- Passes a finger's push to a small switch on a circuit board, and glows when lamps on the board light up.
- Heights above the floor, mm, centred on the switch. The board's face is at 41.4.
- Switch: plunger 3.5 across, top at 48.4, travel 0.25, force 3 N. Its height varies a little from one to the next.
- Guide: a fixed frame with a square hole, 18.7 wide at its underside (44.7) and 18.5 at its top (50.6). It stands on two legs, 23.5 apart inside.
- The lid around it ends at 51.6. The robot's rim is higher, at 52, and the robot rests on it when turned over. On its switch, the button must not stand above the rim.
- It must not fall out when the robot is turned over.
- 200,000 a year, indoors.

Light has to come through, so the button is translucent polycarbonate, moulded as a hollow cap with walls and roof of about 1.4. It is 18 square at the top and tapers with the frame's hole, which leaves 0.23 on each side over the whole height. The top is flush with the lid at 51.6, with a 1.2 chamfer. A switch that is 0.4 too tall lifts it to 52, level with the rim.

Two ears under the frame keep it in. They sit 0.4 below the frame, so a tall switch lifts the cap and is not held down by it. The mould's gate is on an ear, out of sight.

Crossed ribs under the roof rest on the plunger at 48.4. The cup around them is 0.7 clear of the plunger on every side. The frame alone guides the button, and a switch soldered slightly off centre does not bind.

The model, in FreeCAD:

```python
"""Button."""

import math
import FreeCAD as App
import Part
from FreeCAD import Vector

DRAFT = 1  # degrees
RIB_DRAFT = 0.6  # degrees, on ribs, bosses and bores
LEAD = 0.3  # lead-in chamfers
LID_TOP = 51.6
BUTTON, BUTTON_FACE, BUTTON_TOP = 18, 15.4, LID_TOP  # flush with the lid, so that the upturned robot rests on its rim
FLANGE_Z = 44.7
BUTTON_PLAY = 0.4
BUTTON_FOOT = FLANGE_Z - BUTTON_PLAY
SWITCH_H, PLUNGER = 7, 3.5  # tactile switch 6 x 6
BOARD_TOP = 41.4

UP = Vector(0, 0, 1)


def lean(height, angle=DRAFT):
    return abs(height) * math.tan(math.radians(angle))


def oblong(x0, x1, y0, y1, z, radius=0, grow=0):
    if not radius:
        x0, x1, y0, y1 = x0 - grow, x1 + grow, y0 - grow, y1 + grow
        return Part.makePolygon([Vector(x, y, z) for x, y in ((x0, y0), (x1, y0), (x1, y1), (x0, y1), (x0, y0))])
    centres = [(x1 - radius, y1 - radius), (x0 + radius, y1 - radius), (x0 + radius, y0 + radius), (x1 - radius, y0 + radius)]
    arcs = [Part.makeCircle(radius + grow, Vector(x, y, z), UP, 90 * i, 90 * i + 90) for i, (x, y) in enumerate(centres)]
    edges = []
    for arc, following in zip(arcs, arcs[1:] + arcs[:1]):
        edges += [arc, Part.makeLine(arc.valueAt(arc.LastParameter), following.valueAt(following.FirstParameter))]
    return Part.Wire(edges)


def square(side, radius, z, grow=0):
    return oblong(-side / 2, side / 2, -side / 2, side / 2, z, radius, grow)


def prism(x0, x1, y0, y1, root, tip, angle=DRAFT):
    """The outline at height root, drawn in by the draft on its way to height tip."""
    return Part.makeLoft([oblong(x0, x1, y0, y1, root), oblong(x0, x1, y0, y1, tip, grow=-lean(tip - root, angle))], True, True)


roof, seat, inside = BUTTON_TOP - 1.4, BOARD_TOP + SWITCH_H, BUTTON - 2.6

# drafted body with a chamfered top rim
bevel = (BUTTON - BUTTON_FACE) / 2 - 0.1
shoulder = BUTTON_TOP - bevel * math.cos(math.radians(DRAFT))
button = Part.makeLoft([
    square(BUTTON + 0.25, 1.5, BUTTON_FOOT),
    square(BUTTON + 0.25, 1.5, shoulder, -lean(shoulder - BUTTON_FOOT)),
    square(BUTTON + 0.25, 1.5, BUTTON_TOP, -lean(BUTTON_TOP - BUTTON_FOOT) - bevel),
], True, True)
pocket = Part.makeLoft([
    square(inside, 0.8, BUTTON_FOOT),
    square(inside, 0.8, roof, -lean(roof - BUTTON_FOOT)),
], True, True)
button = button.cut(pocket)

ear = prism(inside / 2, BUTTON / 2 + 1.8, -4, 4, BUTTON_FOOT, BUTTON_FOOT - 1.2)  # ears under the surround
ears = [ear, ear.rotated(Vector(0, 0, 0), UP, 180)]

# a loose cup over the switch's plunger, so that the surround alone guides the button
mouth = seat - 2
depth = roof - mouth
outer, inner = (PLUNGER + 3.6) / 2, (PLUNGER + 1.4) / 2
lead = inner + lean(depth - LEAD, RIB_DRAFT)
cup = Part.makeCone(outer, outer + lean(depth, RIB_DRAFT), depth, Vector(0, 0, mouth))
cup = cup.cut(Part.makeCone(inner + lean(depth, RIB_DRAFT), inner, depth, Vector(0, 0, mouth)))
cup = cup.cut(Part.makeCone(lead + LEAD, lead, LEAD, Vector(0, 0, mouth)))

# they rest on the plunger
grow = lean(roof - seat, RIB_DRAFT)
x, y = 5.2 / 2 + grow, 0.9 / 2 + grow
rib = prism(-x, x, -y, y, roof, seat, RIB_DRAFT)
ribs = [rib, rib.rotated(Vector(0, 0, 0), UP, 90)]

result = button.multiFuse(ears + [cup] + ribs).removeSplitter()
Part.show(result)
```
